This level plate carries a hydraulic motor on top and the bearing housing of a brush rotor underneath.

Datum: the rotor's upright axis.

- Motor: 82.5 mm pilot, 8 mm long, and a flange 150 mm long and 18 mm thick.
- Housing below: 82.5 mm pilot, 3 mm long, in the same bore. The pilots must not touch.
- Two M12 screws at 53.2 mm each side of the axis, on the line toward the support, clamp both flanges.
- Support: an upright plate 12.7 mm thick and 128 mm wide stands on the top face. Its far side is 96.3 mm from the axis.
- Loads: 0.85 kN down the axis, 350 Nm of torque, and 0.62 kN sideways, 476 mm below the underside.
- Outdoors, in dust and rain; 120 a year.

Both pilots enter one bore, 8 mm from above and 3 mm from below, so the plate must be thicker than 11 mm. I take 12.7 mm S355, which keeps them 1.7 mm apart. The bore is 82.55 mm: 0.05 mm of play centres motor and housing on each other. A laser edge is too rough for that, so the bore is finished once the bracket is welded.

The side force bends the plate most. At the screw hole nearer the support it gives 0.30 kNm, and the weight adds 0.045. On 115 × 12.7 mm, with the hole taken off, that is about 110 MPa. Nearer the axis the two clamped flanges bridge the bore.

The width is 128 mm, as the support, so the weld runs the full length. The free end is rounded with 63 mm corners and stops 83 mm from the axis, 23 mm past the outer screw hole.

The part in FreeCAD (millimetres):

```python
"""Motor plate."""

import math

import FreeCAD as App
import Part
from FreeCAD import Vector

T13 = 12.7
CLEAR = {4: 4.5, 5: 5.5, 6: 6.6, 8: 9, 10: 11, 12: 13, 16: 17}  # clearance holes
FORK_L, FORK_HALF = 76, 64
BRACKET_X = FORK_L + T13
MOTOR_X = 185
PILOT_D = 82.5
MOTOR_BOLT_R = 53.2

root = BRACKET_X - MOTOR_X
end = 83
radius = FORK_HALF - 1
z = -T13 / 2

# centre of the rounded corners, and the reach of each arc's midpoint from it
cx, cy = end - radius, FORK_HALF - radius
mid = radius * math.sqrt(0.5)

p1 = Vector(root, -FORK_HALF, z)
p2 = Vector(cx, -FORK_HALF, z)
p3 = Vector(end, -cy, z)
p4 = Vector(end, cy, z)
p5 = Vector(cx, FORK_HALF, z)
p6 = Vector(root, FORK_HALF, z)

outline = Part.Wire([
    Part.LineSegment(p1, p2).toShape(),
    Part.Arc(p2, Vector(cx + mid, -cy - mid, z), p3).toShape(),
    Part.LineSegment(p3, p4).toShape(),
    Part.Arc(p4, Vector(cx + mid, cy + mid, z), p5).toShape(),
    Part.LineSegment(p5, p6).toShape(),
    Part.LineSegment(p6, p1).toShape(),
])
plate = Part.Face(outline).extrude(Vector(0, 0, T13))

plate = plate.cut(Part.makeCylinder(PILOT_D / 2 + 0.025, T13 + 2, Vector(0, 0, z - 1)))
for x in (-MOTOR_BOLT_R, MOTOR_BOLT_R):
    plate = plate.cut(Part.makeCylinder(CLEAR[12] / 2, T13 + 2, Vector(x, 0, z - 1)))

result = plate
Part.show(result)
```
